- Holds a servo motor's stator, joins its two end shields and sheds about 85 W.
- Datum: front end face and axis; Z rearwards, Y up. The shields' joint faces are 83 apart.
- Space 80 x 80. M6 screw heads, 10 across, pass at the corners on a 90 circle.
- Stator: 74.1 across, from Z 18.4 to 65.4, put in from the front; 7.17 N m peak.
- Shield registers with O-rings: 73.95 x 7.3 in front, 72.95 x 6.5 behind.
- Each shield: four M4 screws on an 84 circle, 32° from X and every 90°, reaching in up to 11.5.
- Rear cover: M3 screw tips reach in 2.5 at (21.3, 35.3) and every 90°.
- On top: a plug 9.6 x 3.4 enters at X 3, Z 76.3, give or take 1° round the axis. M2.5 screws at X ±9, Z 66; an M3 earth screw at X -7.3, Z 74.5.
- Oil mist, 100 °C. 20,000 a year.

The section is the same from end to end, and any draft would eat into the corners, so I extrude it in 6063-T6 and saw it to 83 mm. The corners are cut back to 26 mm from the axis with R6 inside, which clears the screw heads by about 0.75 mm and leaves a 2.25 mm wall.

The bore is 74 mm, so the stator is held by 0.1 mm of shrink. At Z 65.4 it steps down to 73 mm, and that step is the stator's stop. Both mouths flare by 0.5 mm to lead the O-rings in.

The M4 threads are 13 deep. Plain holes of 3.3 mm, 5 deep, take the cover screws' tips. The window is 11.8 x 5 with R1.75 corners, so the plug still enters with the stator 1° out: it shifts 0.7 mm, and its square corners then clear the window's rounded ones by 0.12 mm. In a window 11.2 mm wide they would overlap by 0.18 mm.

The outside is left uncoated, so the earth lug sits on bare metal. Narrow fluted bands run along the side faces.

The model, in CadQuery:

```python
"""Housing."""

import math
import cadquery as cq

FRAME = 80
HALF = FRAME / 2
RELIEF, RELIEF_R, LOBE_R = 26, 6, 3  # corner reliefs, which clear the mounting bolts
TIE_PCD, TIE_ANGLE = 84, 32  # M4 screws of both shields
TIE_D = 4
TIE_THREAD = 13
TIE_DRILL = 16
COVER_SCREW = (21.3, 35.3)  # M3, in the other four lobes
PITCH = {2.5: 0.45, 3: 0.5, 4: 0.7, 6: 1}  # ISO metric coarse
FLANGE_T = 11
HOUSING_L = 83
FLUTE_FROM, FLUTE_PITCH, FLUTE_DEPTH, FLUTES = 16, 0.8, 0.25, 5
REAR_BORE = 73  # the step to the stator's seat is its stop
MOUTH = (0.5, 1)  # lead-in for the O-rings, across and along
TIP_RELIEF_D, TIP_RELIEF_DEPTH = 3.3, 5  # for the tips of the cover screws
OUTLET_AT = 77
OUTLET_SCREW_X = 9
OUTLET_SCREW_D = 2.5
WINDOW_X, WINDOW = 3, (11.8, 5, 1.75)  # under the power outlet, for the phase plug: wide, long, corner radius
EARTH_X = -7.3
EARTH_AT = 85.5
EARTH_D = 3
SHEET, SHEETS = 0.5, 94
STACK_AT, STACK = 29.4, SHEET * SHEETS
STATOR_OD = 74
FORMER_H = 7.2
BOARD_T = 1.6
PHASE_SOCKET = (11.6, 8.5, 4.2)


def polar(r, degrees):
    return r * math.cos(math.radians(degrees)), r * math.sin(math.radians(degrees))


def around(x, y):
    """The point and its three quarter turns."""
    return [(x, y), (-y, x), (-x, -y), (y, -x)]


TIE_HOLES = around(*polar(TIE_PCD / 2, TIE_ANGLE))
COVER_HOLES = around(*COVER_SCREW)
STACK_END = STACK_AT + STACK
LINK_BOARD_AT = STACK_END + FORMER_H
WINDOW_AT = LINK_BOARD_AT + BOARD_T + PHASE_SOCKET[2] / 2
STATOR_STOP = STACK_END - FLANGE_T
BORE_PROFILE = [(STATOR_OD / 2 + MOUTH[0], 0), (STATOR_OD / 2, MOUTH[1]), (STATOR_OD / 2, STATOR_STOP), (REAR_BORE / 2, STATOR_STOP),
                (REAR_BORE / 2, HOUSING_L - MOUTH[1]), (REAR_BORE / 2 + MOUTH[0], HOUSING_L)]
OUTLET_HOLES = [(side * OUTLET_SCREW_X, HALF, OUTLET_AT - FLANGE_T) for side in (-1, 1)]
EARTH_HOLE, WINDOW_MIDDLE = (EARTH_X, HALF, EARTH_AT - FLANGE_T), (WINDOW_X, HALF, WINDOW_AT - FLANGE_T)
TOP_THREADS = [*[(p, OUTLET_SCREW_D) for p in OUTLET_HOLES], (EARTH_HOLE, EARTH_D)]


def housing_outline():
    band = [(HALF - FLUTE_DEPTH * (k % 2), FLUTE_FROM + k * FLUTE_PITCH / 2) for k in range(2 * FLUTES + 1)]
    corners = [(HALF, RELIEF), (RELIEF, RELIEF), (RELIEF, HALF), (-RELIEF, HALF), (-RELIEF, RELIEF), (-HALF, RELIEF)]
    half = [*[(x, -y) for x, y in band[::-1]], *band, *corners]
    return half + [(-x, -y) for x, y in half]


housing = cq.Workplane("XY").polyline(housing_outline()).close().extrude(HOUSING_L)

# lobes, then the reliefs between them
housing = (
    housing.edges("|Z")
    .filter(lambda e: abs(e.Center().x) + abs(e.Center().y) > HALF + RELIEF - 1)
    .fillet(LOBE_R)
)
housing = housing.edges(
    cq.selectors.BoxSelector((-RELIEF - 1, -RELIEF - 1, 1), (RELIEF + 1, RELIEF + 1, HOUSING_L - 1))
).fillet(RELIEF_R)

bore = (
    cq.Workplane("XZ")
    .polyline([(0, 0), *BORE_PROFILE, (0, HOUSING_L)])
    .close()
    .revolve(360, (0, 0, 0), (0, 1, 0))
)
housing = housing.cut(bore)

# tie screws, from both ends
tie_holes = (
    cq.Workplane("XY")
    .pushPoints(TIE_HOLES)
    .circle(TIE_D / 2)
    .extrude(TIE_THREAD)
    .pushPoints(TIE_HOLES)
    .circle((TIE_D - PITCH[TIE_D]) / 2)
    .extrude(TIE_DRILL)
)
housing = housing.cut(tie_holes).cut(tie_holes.mirror("XY", (0, 0, HOUSING_L / 2)))

tip_reliefs = (
    cq.Workplane("XY", origin=(0, 0, HOUSING_L))
    .pushPoints(COVER_HOLES)
    .circle(TIP_RELIEF_D / 2)
    .extrude(-TIP_RELIEF_DEPTH)
)
housing = housing.cut(tip_reliefs)

for place, d in TOP_THREADS:
    housing = housing.cut(cq.Workplane("XZ", origin=place).circle(d / 2).extrude(HALF / 4))

window = (
    cq.Workplane("XZ", origin=WINDOW_MIDDLE)
    .rect(*WINDOW[:2])
    .extrude(HALF / 4)
    .edges("|Y")
    .fillet(WINDOW[2])
)
housing = housing.cut(window)

result = housing
```
